A lawn robot cuts with six small blades that swing in pairs from a spinning carrier. Design the carrier. Datum: spindle axis at the underside of the hub's flange; z up, mm.

- Hub: flange Ø40, with a boss of Ø18 that reaches down to z -10. Three M4 threads on R 15, 120° apart.
- Three blade pivots on R 82.5, 120° apart, each an M4 shoulder screw in a threaded insert, Ø5 × 6.
- Blades reach 27 outward from the pivot and 8 behind it. The upper one's top is at z -8.1. On hitting a stone they must be able to fold right back.
- A fixed shield lies above at z 0.1, and its rim at R 113.
- 2,900 rpm either way; 0.6 N·m peak. Each pivot is pulled outward with about 80 N.
- Wet grass, grit, stones. 20,000 a year.

Stones, water and an outward pull of 80 N at each pivot call for a tough, stiff plastic: PA6-GF30, injection moulded in a plain two-plate tool.

The centre sits against the hub's flange, with a bore of Ø18.2 that centres it on the boss. From there the 3 mm wall slopes down to a flat ring at z -7.9, just above the blades. The slope itself stiffens the disc.

The radius is 92 mm. A folded blade then lies between R 55.5 and R 91, wholly under the disc, while an open one reaches 17.5 mm beyond it to cut. The underside is smooth there, so nothing catches the blade.

A rim 6 mm high stiffens the edge and stays 2 mm below the shield. Three bosses of Ø10 rise to the same height and hold the inserts over their full 6 mm. Everything repeats at 120°, so the shape itself is balanced.

The model, in FreeCAD:

```python
"""Disc. Here z is measured from the ground, on the spindle axis; the brief's datum, the underside of the hub's flange, lies at HUB_Z."""

import math
import FreeCAD as App
import Part
from FreeCAD import Vector

WALL = 3
CUT_Z = 70
DISC_R = 92
BLADE_R = 82.5
BLADE_GAP = 3.3
HUB_Z = 82


def slope(degrees):
    return math.tan(math.radians(degrees))


def polar(r, degrees):
    return r * math.cos(math.radians(degrees)), r * math.sin(math.radians(degrees))


def ring_of(points):
    """The outline (r, z) as a wire of lines and corner arcs, in the XZ plane."""
    corners = []
    for k, p in enumerate(points):
        here, before, after = (Vector(q[0], 0, q[1]) for q in (p, points[k - 1], points[(k + 1) % len(points)]))
        if len(p) == 2:
            corners.append([here])
            continue
        u, v, r = (before - here).normalize(), (after - here).normalize(), p[2]
        half = math.acos(u.dot(v)) / 2
        reach = r / math.tan(half)
        corners.append([here + u * reach, here + (u + v).normalize() * (r / math.sin(half) - r), here + v * reach])
    edges = []
    for c, following in zip(corners, corners[1:] + corners[:1]):
        if len(c) == 3:
            edges.append(Part.Arc(*c).toShape())
        edges.append(Part.makeLine(c[-1], following[0]))
    return Part.Wire(edges)


def turned(profile):
    """A half section (r, z), revolved about z."""
    return Part.Face(ring_of(profile)).revolve(Vector(0, 0, 0), Vector(0, 0, 1), 360)


def peg(at, z0, z1, d, draft=0):
    """A round peg of diameter d at z0, which widens toward z1 by its draft."""
    base = Vector(at[0], at[1], z0)
    axis = Vector(0, 0, math.copysign(1, z1 - z0))
    h = abs(z1 - z0)
    if draft:
        return Part.makeCone(d / 2, d / 2 + h * slope(draft), h, base, axis)
    return Part.makeCylinder(d / 2, h, base, axis)


DISC_Z = CUT_Z + BLADE_GAP + 0.8
BLADE_SPOTS = [polar(BLADE_R, 120 * k) for k in range(3)]
HUB_HOLES = [polar(15, 60 + 120 * k) for k in range(3)]
DISC_RIM = 6

disc = turned([
    (9.1, HUB_Z), (9.1, HUB_Z - WALL), (28, HUB_Z - WALL, 6), (56, DISC_Z, 9), (DISC_R, DISC_Z, 2.5),
    (DISC_R + 0.2, DISC_Z + DISC_RIM), (DISC_R - 2.2, DISC_Z + DISC_RIM), (DISC_R - 2.4, DISC_Z + WALL, 1),
    (56.5, DISC_Z + WALL, 6), (28.5, HUB_Z, 9),
])
disc = disc.fuse([peg(p, DISC_Z + DISC_RIM, DISC_Z + 1, 10, 1) for p in BLADE_SPOTS]).removeSplitter()
disc = disc.cut([peg(p, DISC_Z - 1, DISC_Z + 8, 4.95) for p in BLADE_SPOTS]
                + [peg(p, HUB_Z - 4, HUB_Z + 1, 4.5) for p in HUB_HOLES])

result = disc
Part.show(result)
```
